Body of a vacuum gauge head; a hot wire inside loses heat to its wall. Heights in mm from the port's sealing face.

- Port: DN 10 ISO-KF, 30 across, rim 3, back 15°, recess 12.2×2.5. Clamp room to 11.
- Inlet tube: M9×0.75, ends at 11.5, clamps an 8×2 filter.
- Wire and pins: within 2.3 of the axis, above 23.
- Sleeve: 12.5 to 62.8, bore 29 for 4, then 27.5.
- Header: 13.9×2.5, underside at 58, nose 7.2×2.5, O-ring 7×1.5. Its 2 mm dowel lies at 59.25 along +Y, tip 5.7 off axis.
- Clamp ring: M15×1 from 61.7 to 67.2, then 13 across to 72.5.
- Cap: bore 24.2, rim at 63, M3 screws at 70.5 on ±X.
- Board at 73: M1.6 screws 9.5 out at 135° and 315°; sensor 2×10 at (7, 7).

9 bar inside; 150 N sideways at 93. Under 110 g. 2,000 yearly.

The wall must spread heat and weigh under 110 g. About 34 cm³ of aluminium 6061-T6 is 91 g; stainless would be 270 g. Most faces are round seats or threads, so it is turned from bar.

A 6 mm bore leaves the pins 0.7 mm of air. At its lower end an 8.25 mm seat takes the filter. From the top come the well, the M15 thread, a 14 mm header seat and an 11 mm gland. The gland is 1.15 deep and squeezes the 1.5 mm cord 23%. The throat goes 3 mm below the seat, so the header's nose never bottoms.

The neck is 14 mm, with 1.2 mm fillets at both ends. At its turned line the side load gives 150 × 85 / 211 = 60 MPa, far below yield.

The foot is 29.05 mm, a 0.05 press in the sleeve. The 24 mm spigot leaves a 4.25 mm wall round the well for the cap screws' threads, the board screws and the sensor's hole.

The part in CadQuery (millimetres):

```python
"""Body."""

import cadquery as cq
from math import cos, radians, sin, tan

EDGE, BREAK = 0.3, 0.1
PLAY = 0.1
LEAD_L, LEAD_STEP, DRILL_POINT = 0.6, 0.2, 118  # lead-ins
LINE_R, LINE_DEPTH = 1, 0.1  # fine turned lines round neck and tube
FLANGE_D, FLANGE_RIM, FLANGE_TAPER = 30, 3, 15
RECESS_D, RECESS_DEPTH = 12.2, 2.5  # takes the centring ring
NECK_D, NECK_TOP, NECK_R, NECK_LINE = 14, 12.5, 1.2, 8
STUB_D = 9
STUB_L = 9
STUB_TAP_L = 9.5
FILTER_T = 2
FILTER_SEAT_D = 8.25
FILTER_SEAT = RECESS_DEPTH + STUB_L + FILTER_T
BARREL_TOP = 63
CELL_D = 6  # measuring bore
SPIGOT_D, SPIGOT_L = 24, 10  # carries the cap
WELL_D, WELL_DEPTH = 15.5, 6
RING_D = 15
RING_THREAD_L = 6.7
SEAT_D, SEAT_DEPTH = 14, 15  # metal stop of the header
GLAND_D, GLAND_DEPTH = 11, 1.15  # squeezes the O-ring 23%
THROAT_D, THROAT_DEPTH = 7.5, 3  # takes the header's nose and leads the filament in
DOWEL_HOLE = 1.98
DOWEL_TIP = 5.7
BODY_L = BARREL_TOP + SPIGOT_L
SEAT = BODY_L - SEAT_DEPTH
SLEEVE_BORE, FOOT_D, FOOT_L, FOOT_PRESS = 27.5, 29, 4, 0.05
BARREL_D = SLEEVE_BORE - PLAY
HEADER_T = 2.5
DOWEL_DEPTH = BARREL_D / 2 - DOWEL_TIP
SCREW_D = 1.6
TAP_DRILL, TAP_DEPTH, TAP_DRILL_DEPTH = 1.25, 4, 5.5
SET_SCREW_D = 3
SET_SCREW_L = 8
BOARD_SCREW_R, BOARD_SCREW_ANGLE = 9.5, 135
SENSOR_D = 2
SENSOR_DEPTH = 12
SENSOR_MOUTH = 3.2
SENSOR_AT = (7, 7)
CAP_SCREW_H = 7.5


def polar(radius, angle):
    return radius * cos(radians(angle)), radius * sin(radians(angle))


BOARD_SCREW_PLACES = [polar(BOARD_SCREW_R, BOARD_SCREW_ANGLE + a) for a in (0, 180)]


def flange_back(diameter):
    """Height of the flange's tapered back at a diameter."""
    return FLANGE_RIM + (FLANGE_D - diameter) / 2 * tan(radians(FLANGE_TAPER))


def half_section(*corners):
    """The outline to revolve about Z, from (diameter, height) corners."""
    return cq.Workplane("XZ").polyline([(d / 2, z) for d, z in corners]).close()


def rims(part, *places):
    """The circular edges at the given (diameter, height) places."""
    return part.edges("%CIRCLE").filter(
        lambda e: any(abs(2 * e.radius() - d) + abs(e.Center().z - z) < 0.001 for d, z in places))


foot = FOOT_D + FOOT_PRESS
body = half_section(
    (0, 0), (FLANGE_D, 0), (FLANGE_D, FLANGE_RIM), (NECK_D, flange_back(NECK_D)), (NECK_D, NECK_TOP),
    (foot, NECK_TOP), (foot, NECK_TOP + FOOT_L - LEAD_L), (foot - 2 * LEAD_STEP, NECK_TOP + FOOT_L),
    (BARREL_D, NECK_TOP + FOOT_L), (BARREL_D, BARREL_TOP), (SPIGOT_D, BARREL_TOP), (SPIGOT_D, BODY_L),
    (0, BODY_L)).revolve(360, (0, 0, 0), (0, 1, 0))
body = rims(body, (NECK_D, flange_back(NECK_D)), (NECK_D, NECK_TOP)).fillet(NECK_R)
body = body.cut(
    cq.Workplane("XZ")
    .moveTo(NECK_D / 2 + LINE_R - LINE_DEPTH, NECK_LINE)
    .circle(LINE_R)
    .revolve(360, (0, 0, 0), (0, 1, 0))
)

throat_end = SEAT - THROAT_DEPTH
drill_point_l = (THROAT_D - CELL_D) / 2 / tan(radians(DRILL_POINT / 2))
well_end = BODY_L - WELL_DEPTH
bore = half_section(
    # From below: centring recess, the tube's thread and the filter's seat
    (0, 0), (RECESS_D, 0), (RECESS_D, RECESS_DEPTH),
    (STUB_D, RECESS_DEPTH), (STUB_D, RECESS_DEPTH + STUB_TAP_L),
    (FILTER_SEAT_D, RECESS_DEPTH + STUB_TAP_L), (FILTER_SEAT_D, FILTER_SEAT),
    # Measuring bore, throat, O-ring gland, header seat, thread and well
    (CELL_D, FILTER_SEAT), (CELL_D, throat_end - drill_point_l),
    (THROAT_D, throat_end), (THROAT_D, SEAT - GLAND_DEPTH),
    (GLAND_D, SEAT - GLAND_DEPTH), (GLAND_D, SEAT),
    (SEAT_D, SEAT), (SEAT_D, well_end - RING_THREAD_L),
    (RING_D, well_end - RING_THREAD_L), (RING_D, well_end - (WELL_D - RING_D) / 2),
    (WELL_D, well_end), (WELL_D, BODY_L), (0, BODY_L)).revolve(360, (0, 0, 0), (0, 1, 0))
body = body.cut(bore)

# From above: the sensor's hole and the board's screws
body = (
    body.faces(">Z").workplane(origin=(0, 0, BODY_L))
    .pushPoints([SENSOR_AT])
    .cskHole(SENSOR_D + PLAY, SENSOR_MOUTH, 90, SENSOR_DEPTH)
    .pushPoints(BOARD_SCREW_PLACES)
    .cboreHole(TAP_DRILL, SCREW_D, TAP_DEPTH, TAP_DRILL_DEPTH)
)

# From the side: the cap's set screws and the header's dowel
for side in (1, -1):
    body = body.cut(
        cq.Workplane("YZ", origin=(side * SPIGOT_D / 2, 0, BARREL_TOP + CAP_SCREW_H))
        .circle(SET_SCREW_D / 2)
        .extrude(-side * SET_SCREW_L)
    )
body = body.cut(
    cq.Workplane("XZ", origin=(0, BARREL_D / 2, SEAT + HEADER_T / 2))
    .circle(DOWEL_HOLE / 2)
    .extrude(DOWEL_DEPTH)
)

body = rims(body, (FLANGE_D, 0), (FLANGE_D, FLANGE_RIM), (SPIGOT_D, BODY_L), (WELL_D, BODY_L)).chamfer(EDGE)
body = rims(body, (STUB_D, RECESS_DEPTH)).chamfer(LEAD_STEP)
body = rims(body, (GLAND_D, SEAT), (THROAT_D, SEAT - GLAND_DEPTH)).chamfer(BREAK)

result = body
```
